**Bearing carrier for a road-wheel axle.** Two steel arm plates of a tracked robot hold this part, and a live axle with a wheel at each end turns in it. Measure from the centre plane between the plates.

1. Arm plates: 6 mm thick, inner faces at 9 mm each side, bores 50.3 mm. The part also sets their spacing.
2. Axle: arrives from one side with two sealed 6203 bearings (40 mm outside, 12 mm wide) already pressed on. Their outer faces are 18 mm from centre.
3. Wheel hubs: 24 mm diameter, turning, from 18 mm outwards. The wheels themselves start at 26 mm.
4. Load: up to 2.16 kN upward at full bump, about 370 N sideways in turns.
5. Bearings must be replaceable without loading their balls. Wet mud.
6. 960 a year.

The outer rings stand still under the load, so they can slide into a close 40 mm bore, and no press force passes through the balls. A lip with a 34 mm hole stops the axle set at one end. A 40 mm circlip in a 42.5 mm groove holds it at the other, which handles the side load and makes the bearings replaceable. The lip clears the turning hub by 5 mm all round.

Outside, the boss is 50 mm in diameter. That leaves a 5 mm wall over the bearings and 3.75 mm at the groove. A collar 54 mm across and 18 mm wide sets the arm plates apart while they are welded. The boss reaches 23.5 mm from centre, 2.5 mm short of the wheels.

I turn it from heavy S235 tube, which welds well. Welding would pull a finished bore out of round, so the seat keeps its stock until the arm is welded and is bored then.

CAD program (CadQuery, mm):

```python
"""Wheel boss."""

import cadquery as cq

SEAT_D, SEAT_HALF, BOSS_HALF, LIP_D = 40, 18, 23.5, 34  # bearings 6203-2RS; their standing outer rings slide into an H7 bore
CLIP_D = 42.5
CLIP_GROOVE = 1.85
FORK_IN = 9
WHEEL_BOSS_D = 50


def bearing_seat(half, bore=SEAT_D):
    """Inside of a seat for two 6203 bearings, from its mouth at +z: lead-in, circlip groove, bore and lip."""
    r, mouth, groove = bore / 2, SEAT_D / 2 + 0.5, SEAT_HALF + CLIP_GROOVE
    return [(mouth, half), (r, half - mouth + r), (r, groove), (CLIP_D / 2, groove), (CLIP_D / 2, SEAT_HALF), (r, SEAT_HALF), (r, -SEAT_HALF), (LIP_D / 2, -SEAT_HALF), (LIP_D / 2, -half)]


def shouldered(d, half, collar_d, collar_half):
    """Outside of a boss with a collar in its middle, from -z to +z."""
    r = d / 2
    low = [(r - 0.5, -half), (r, 0.5 - half), (r, -collar_half), (collar_d / 2, -collar_half)]
    return low + [(x, -z) for x, z in reversed(low)]


WHEEL_BOSS_OUTSIDE = shouldered(WHEEL_BOSS_D, BOSS_HALF, WHEEL_BOSS_D + 4, FORK_IN)
outline = WHEEL_BOSS_OUTSIDE + bearing_seat(BOSS_HALF)

result = cq.Workplane("XZ").polyline(outline).close().revolve(360, (0, 0, 0), (0, 1, 0))
```
